Design the plate that rides up and down in a robot head and carries the turning tool shaft's bearing block. We need 300 a year.

Datum: the rail's centre line, midway between its two ball blocks; x right, z up, seen from the front.
- Ball blocks at z ±36, each with M3 holes 25 mm across and 20 mm along.
- In front, the bearing block covers x −57 to −1 and z −67 to 0, and must lie flat. M5 at x −52.5 and −5.5, z −59 and −11.
- Belt teeth run at x 35.3, behind the plate's plane. The belt's jaw seats on a face at x 30, with M3 from the right at z 14 and 32.
- Switch flag: M3 at x −46.5, z 38.5 and 47.5.
- At the foot of the stroke an idler's screw head comes up to z −16, between x 23 and 33, in the plate's own plane.
- Weight carried 42 N; belt pull up to 157 N.

The belt pulls 35 mm beside the rail, so the plate must hand a moment to the ball blocks: 157 N × 35.3 mm = 5.5 N m. With the blocks 72 mm apart that is 77 N on each.

I mill it from 8 mm 6061-T6 plate, 87 mm wide over its ear and 124 mm high. The M3 heads over the ball blocks sink 3.5 mm, which puts them 0.5 mm under the surface, because the bearing block covers some of them. That leaves 4.5 mm under the heads. The M5 threads go right through the 8 mm.

An ear 12 mm wide reaches out to the belt jaw. It exists only in the upper part, from z 0 upward, so it stays 16 mm above the idler's screw head at the foot of the stroke. Below it the edge steps back to x 18 and passes beside that head. The jaw's screws thread into the ear's edge. A 5.5 mm radius in the step suits an ordinary end mill.

The part in CadQuery (millimetres):

```python
"""Z slide. The origin lies on the rail's centre line, on the face that the rail is screwed to, 161 below the brief's datum; x right, z up, and the front looks to -y."""

import math
import cadquery as cq

CARRIAGE_T = 8
BELT_T = 1.25
Z_PULLEY_R = 7.26
FLAG_SCREWS = (4.5, 10.5)
SUNK = 3.5

# The block of a miniature ball rail, MGN15C, to the catalogue
BLOCK_W, BLOCK_L, BLOCK_TOP = 32, 42, 16
BLOCK_ACROSS, BLOCK_ALONG = 25, 20

Z_SLIDE_Z = 161
Z_BLOCK = 36
Z_BELT_X = 28
Z_FLAG_AT, Z_JAW_Z, Z_JAW_L, Z_EAR_X, Z_JAW_SCREW, Z_STRAP_T = (-36, 204), 184, 38, 30, 9, 4
SLIDE_FACE = -BLOCK_TOP - CARRIAGE_T
SHAFT_AT = (-29, -80)
R_BLOCK_Z = (94, 172)
R_FLANGE = (56, 10)
R_BLOCK_SCREWS = (23.5, (102, 150))
BOTH = (-1, 1)
PITCH = {3: 0.5, 4: 0.7, 5: 0.8, 6: 1, 8: 1.25, 10: 1.5}
CLEARANCE = {3: 3.4, 4: 4.5, 5: 5.5, 6: 6.6}
COUNTERBORE = {3: 6.5, 4: 8, 5: 10, 6: 11}


def tapping(m, depth):
    """The room that a tap leaves, plain at the major diameter; a blind hole ends in its core drill's point."""
    core, floor = round(m - PITCH[m], 1) / 2, depth + 2 * PITCH[m]
    return (
        cq.Workplane("XZ")
        .polyline([(0, 0), (m / 2, 0), (m / 2, -depth), (core, -depth), (core, -floor), (0, -floor - 0.6 * core)])
        .close()
        .revolve(360, (0, 0), (0, 1))
    )


def make_z_slide():
    left, right, top = SHAFT_AT[0] - R_FLANGE[0] / 2, BLOCK_W / 2 + 2, Z_SLIDE_Z + Z_BLOCK + BLOCK_L / 2
    ear = Z_JAW_Z - Z_JAW_L / 2 - 4

    block_screws = [
        (x * BLOCK_ACROSS / 2, Z_SLIDE_Z + s * Z_BLOCK + z * BLOCK_ALONG / 2)
        for s in BOTH for x in BOTH for z in BOTH
    ]
    r_block_bolts = [(SHAFT_AT[0] + s * R_BLOCK_SCREWS[0], z) for s in BOTH for z in R_BLOCK_SCREWS[1]]
    flag_bolts = [(Z_FLAG_AT[0] - FLAG_SCREWS[1], Z_FLAG_AT[1] + s * FLAG_SCREWS[0]) for s in BOTH]

    slide = (
        cq.Workplane("XZ", origin=(0, -BLOCK_TOP, 0))
        .polyline([(left, R_BLOCK_Z[0]), (right, R_BLOCK_Z[0]), (right, ear), (Z_EAR_X, ear), (Z_EAR_X, top), (left, top)])
        .close()
        .extrude(CARRIAGE_T)
        .edges("|Y")
        .edges(cq.selectors.NearestToPointSelector((right, SLIDE_FACE + CARRIAGE_T / 2, ear)))
        .fillet(5.5)
        .faces("<Y")
        .workplane(origin=(0, 0, 0))
        .pushPoints(block_screws)
        .cboreHole(CLEARANCE[3], COUNTERBORE[3], SUNK)
        .pushPoints(r_block_bolts)
        .hole(5)
        .pushPoints(flag_bolts)
        .hole(3)
    )

    # The jaw's M3x16 screws enter the ear from its edge
    jaw_thread = tapping(3, 16 + math.ceil(3 * PITCH[3] + 0.5) / 2).rotate((0, 0, 0), (0, 1, 0), 90)
    head_x = Z_BELT_X + Z_PULLEY_R + BELT_T + Z_STRAP_T
    for s in BOTH:
        slide = slide.cut(jaw_thread.translate((head_x, SLIDE_FACE + CARRIAGE_T / 2, Z_JAW_Z + s * Z_JAW_SCREW)))
    return slide


result = make_z_slide()
```
